- Carries the motor and feed gears of a toy disc launcher, and keeps loose leads, 0.9 mm thick, out of the teeth.
- Datum: disc stack's axis; z 0 is the motor's front face; (x, y) in mm.
- Motor: 130 size, hangs below at (29.6, −17), nose Ø6.15. Its cup takes two 2.3 mm tapping screws at (15.4, −17) and (43.8, −17), seat z −8.2.
- Pins: Ø2, knurled, pressed in from below at (35.1, −5.2), (25, 3), (0, 3). Gears on them: Ø21.8, Ø21.8, Ø45.8 at their widest; lowest faces at z 4.1, 2.0, 2.1.
- Deck above: underside z 12.1, but z 11.5 under two Ø4.9 stubs at (±24, 12); Ø4.8 screw bosses reach down to z 1.5 at (−26.5, −1), (37, 11), (15, −26.5).
- The deck's spring trough, 7.8 wide, underside z 7.6, crosses the rear edge at x 0.
- Loads: 1.8 N sideways on the third pin; motor 17 g at 9,000 rpm.
- 100,000 a year.

Motor and pins must keep their gear centres, so one piece holds them all: an injection-moulded ABS tray with 1.5 mm floor and walls. Its walls follow the wheels and rise to z 11.4, 0.7 mm short of the deck. That keeps leads out and leaves the deck's bosses, not the rim, to set the height. One place needs more: the deck's stub at (−24, 12) hangs over the wall, and would clear a plain rim by only 0.1 mm. The tray's wall and the deck's bosses, some 10 mm high, can each be 0.15 mm out, which together closes 0.3 mm. So the rim has a Ø6 mm recess there, 0.3 mm deep, and the gap is 0.4 mm. Round the stub the recess leaves a slit 0.5 mm wide, too narrow for a lead. Errors the other way would open the 0.7 mm gap along the rest of the rim to 1.0 mm, and let a lead in. So the wall may be at most 0.05 mm too low and the bosses 0.05 mm too long, which keeps that gap to 0.8 mm.

The motor's nose centres in a 6.3 mm hole. Two bosses reach down 8.2 mm beside the motor for the cup's screws. Each pin has a 1.98 mm hole, so that its knurl bites. Round it stands a post that ends 0.05 mm under its gear and gives the pin a longer hold.

The largest wheel could tip on its small post. A low ring, 18 to 19.4 mm from its axis, ends 0.3 mm below it and keeps it level. The rear wall is notched for the spring trough. All holes and bosses lie along the pull, so the mould needs no slide.

The model, in CadQuery:

```python
"""Feed tray."""

import math
import cadquery as cq

WALL = 1.8  # the deck above
THIN = 1.5  # the tray's floor and walls
PIN_DRAFT = 0.6  # degrees on the tray's walls, bosses and pilot holes
THIN_R = THIN / 2
ROOT_R = 0.5
PILOT = 1.8
CLEAR = 2.6
BOSS_D = 4.8
MODULE = 0.5
PINION_T = 10
KNURL_BORE = 25.4 * 5 / 64  # moulded 5/64 inch across, for the pins' knurls to bite
NOSE = (6.15, 1.7)
DISC_D = 35
TRACK_Z = 203
ROLLER_D = 26
PINCH_Y = -17
PINCH = 1.8
ROLLER_AT = ((DISC_D - PINCH + ROLLER_D) / 2, PINCH_Y)
FEED_T, CAM_T = 42, 90
CAM_AT = (0, 3)
TRAY_Z = 189.1
CAM_LOW = 191.2
FEED_LEVELS = (193.2, 191.1)
TRAY_LINE = [(-31, -8, 6), (-13, -25, 10), (15, -31.5, 4), (30, -27, 4), (46.6, -22, 3), (46.6, -14, 3), (48.4, -9, 3), (48.4, 2, 5), (41, 16, 4), (12, 28.6, 12), (-15, 28.6, 18), (-31, 6, 8)]
TRAY_SCREWS = [(-26.5, -1), (37, 11), (15, -26.5)]
CUP_SCREWS, CUP_Z = [(ROLLER_AT[0] + s * 14.2, PINCH_Y) for s in (-1, 1)], TRAY_Z - 8.2
STUB_AT, RECESS_D, RECESS = (-24, 12), 6, 0.3  # the deck's stub over the rim, and the recess under it


def outline(plane, points, inset=0.0):
    """A closed wire through counterclockwise (u, v, corner radius), drawn in by inset."""
    at = [cq.Vector(u, v) for u, v, _ in points]
    corners = []
    for k, b in enumerate(at):
        into, out = (b - at[k - 1]).normalized(), (at[(k + 1) % len(at)] - b).normalized()
        bend = math.atan2(into.cross(out).z, into.dot(out))
        b = b + (out - into) * (inset / math.sin(bend))
        r = points[k][2] - math.copysign(inset, bend)
        reach = r * math.tan(abs(bend) / 2)
        middle = b + (out - into).normalized() * (r * (1 / math.cos(bend / 2) - 1))
        corners.append((b - into * reach, middle, b + out * reach))
    last = corners[-1][2]
    wire = cq.Workplane(plane).moveTo(last.x, last.y)
    for a, middle, b in corners:
        wire = wire.lineTo(a.x, a.y).threePointArc((middle.x, middle.y), (b.x, b.y))
    return wire.close()


def post(at, start, end, d, draft=PIN_DRAFT):
    """A round pin, d across at start, narrowing toward end; a negative draft widens it."""
    height = end - start
    return cq.Solid.makeCone(d / 2, d / 2 - height * math.tan(math.radians(draft)), height, cq.Vector(*at, start))


TRAY_TOP = TRAY_Z + THIN
TRAY_RIM = TRACK_Z - WALL - 0.7
FEED_SPRING = dict(outer=4.6)
TROUGH_HALF, TROUGH_LOW, TROUGH_WALL = FEED_SPRING["outer"] / 2 + 0.3, TRACK_Z - FEED_SPRING["outer"] - 0.4, 1.3


def bearing_of(a, b):
    return math.atan2(b[1] - a[1], b[0] - a[0])


FEED_REACH = MODULE * (PINION_T + FEED_T) / 2
SECOND_AT = (CAM_AT[0] + MODULE * (PINION_T + CAM_T) / 2, CAM_AT[1])
FIRST_TURN = bearing_of(ROLLER_AT, SECOND_AT) - math.acos(math.dist(ROLLER_AT, SECOND_AT) / 2 / FEED_REACH)
FIRST_AT = (ROLLER_AT[0] + FEED_REACH * math.cos(FIRST_TURN), ROLLER_AT[1] + FEED_REACH * math.sin(FIRST_TURN))
FEED_PINS = [FIRST_AT, SECOND_AT, CAM_AT]


def tray_form(inset=0.0):
    """The tray's block, drawn at the rim and narrowing down to a rounded floor."""
    plane = cq.Plane(origin=(0, 0, TRAY_RIM + inset), xDir=(1, 0, 0), normal=(0, 0, -1))
    points = [(x, -y, r) for x, y, r in reversed(TRAY_LINE)]
    return (
        outline(plane, points, inset)
        .extrude(TRAY_RIM - TRAY_Z, taper=PIN_DRAFT)
        .faces("<Z")
        .edges()
        .fillet(THIN_R + THIN - inset)
    )


def make_feed_tray():
    """It carries the launch motor and the pins of the feed gears, and keeps the leads from their teeth.

    The brief's z 0 is z 189.1 here. The cam wheel, on the third pin, draws back the pusher that feeds the discs.
    """
    tray = tray_form()
    for at in CUP_SCREWS:
        tray = tray.union(post(at, CUP_Z, TRAY_TOP + THIN_R, BOSS_D, -PIN_DRAFT))
    tray = tray.cut(tray_form(THIN))

    # for the spring's trough
    low, high, half = TROUGH_LOW - TROUGH_WALL - 0.4, 205, TROUGH_HALF + 2
    wide = half + (high - low) * math.tan(math.radians(PIN_DRAFT))
    trough = (
        cq.Workplane("XZ", origin=(0, 35, 0))
        .polyline([(-half, low), (half, low), (wide, high), (-wide, high)])
        .close()
        .extrude(13)
    )
    tray = tray.cut(trough)

    for at, level in zip(FEED_PINS, (*FEED_LEVELS, CAM_LOW)):
        tray = tray.union(post(at, TRAY_TOP - 0.5, level - 0.05, 5.4, 3))
    # the full circles where the pins' posts stand on the floor
    tray = (
        tray.edges("%CIRCLE")
        .filter(lambda e: e.IsClosed() and abs(e.Center().z - TRAY_TOP) < 0.01)
        .fillet(ROOT_R - 0.1)
    )

    # a rail that keeps the cam wheel level
    rail = (
        cq.Workplane("XZ", origin=(*CAM_AT, 0))
        .polyline([(18, TRAY_TOP - 0.5), (19.4, TRAY_TOP - 0.5), (19.2, CAM_LOW - 0.3), (18.2, CAM_LOW - 0.3)])
        .close()
        .revolve(360, (0, 0, 0), (0, 1, 0))
    )
    tray = tray.union(rail)

    rim = cq.Workplane("XY", origin=(0, 0, TRAY_RIM))
    tray = tray.copyWorkplane(rim).pushPoints(FEED_PINS).hole(KNURL_BORE)
    tray = tray.copyWorkplane(rim).pushPoints(TRAY_SCREWS).hole(CLEAR)
    # cored holes in which the screws cut their own thread
    for at in CUP_SCREWS:
        tray = tray.cut(post(at, CUP_Z - 1, TRAY_Z, PILOT + 0.1))
    tray = tray.copyWorkplane(rim).pushPoints([ROLLER_AT]).hole(NOSE[0] + 0.15)
    tray = tray.copyWorkplane(rim).pushPoints([STUB_AT]).hole(RECESS_D, RECESS)  # keeps the rim clear of the deck's stub
    return tray


result = make_feed_tray()
```
